Solid wooden cabinet doors with horizontal grain tend to cup. Each gets two identical upright stiffeners on its back; with two doors and 300 cabinets, that is 1,200 a year.

Heights are from the stiffener's middle.
- The slab is 22 mm thick and takes screws 15 mm deep. It swells and shrinks in height by 0.8 % each way.
- Grooves 6 mm wide cross its back at ±42.5, ±127.5 and ±212.5 mm. Finger recesses thin it from −2 to +32 and from +138 to +172 mm. Screws must miss all of these.
- The shut door swings into an opening that reaches 260 mm up and down. A shelf edge lies 33 mm behind the door's back.
- A hinge flange lies 15 mm to one side of the centre line.
- Hands and plates pass close by when the door is open.

The stiffener must hold the slab flat yet let it slide. One screw near the middle fixes it, through a 4.5 mm hole at −19 mm, below the recess. The other four pass through slots 5 mm wide and 22 mm long, at ±116 and ±232 mm.

A 4 mm screw has 18 mm of travel in such a slot. It can therefore sit 5 mm off centre, to keep away from a groove or recess, and still move 4 mm either way. The farthest needs 2 mm (246 mm × 0.8 %). Counterbores, 9 mm wide and 5 mm deep, sink the heads and give them a flat shoulder to slide on.

Planed ash, 20 mm wide and 30 mm proud, clears the shelf by 3 mm. On edge it is 2.25 times as stiff as the same section laid flat. The length of 510 mm leaves 5 mm at each end. The ends are rounded 10 mm and the long edges 2 mm for passing hands.

CAD program (CadQuery, mm):

```python
"""Batten. Lying on the face that meets the door, +X upward. It is fixed in the middle; the slab slides under the rest."""

import cadquery as cq

EDGE_R = 2
BATTEN_L = 510
BATTEN_W = 20
BATTEN_T = 30
BATTEN_R = 10
SLOT_PITCH, SLOT_RUN, HEAD_SLOT_W, HEAD_SLOT_DEEP, SCREW_DROP = 116, 17, 9, 5, 5
MIDDLE_SLOT = -14  # its screw fixes the batten, and passes below the lower finger pull
SLOT_AT, FIXED_AT = [i * SLOT_PITCH for i in (-2, -1, 1, 2)], MIDDLE_SLOT - SCREW_DROP
CLEAR_D = 4.5
SLOT_W = 5
STANDING = (True, True, False)

blank = cq.Workplane("XY").box(BATTEN_L, BATTEN_W, BATTEN_T, centered=STANDING)
batten = blank.edges("|Y and >Z").fillet(BATTEN_R).intersect(blank.edges("|X").fillet(EDGE_R))

top = cq.Workplane("XY", origin=(0, 0, BATTEN_T))
for places, width, deep in (([*SLOT_AT, MIDDLE_SLOT], HEAD_SLOT_W, HEAD_SLOT_DEEP), (SLOT_AT, SLOT_W, BATTEN_T)):
    slots = top.pushPoints([(x, 0) for x in places]).slot2D(SLOT_RUN + width, width).extrude(-deep)
    batten = batten.cut(slots)
batten = batten.cut(top.center(FIXED_AT, 0).circle(CLEAR_D / 2).extrude(-BATTEN_T))

result = batten
```
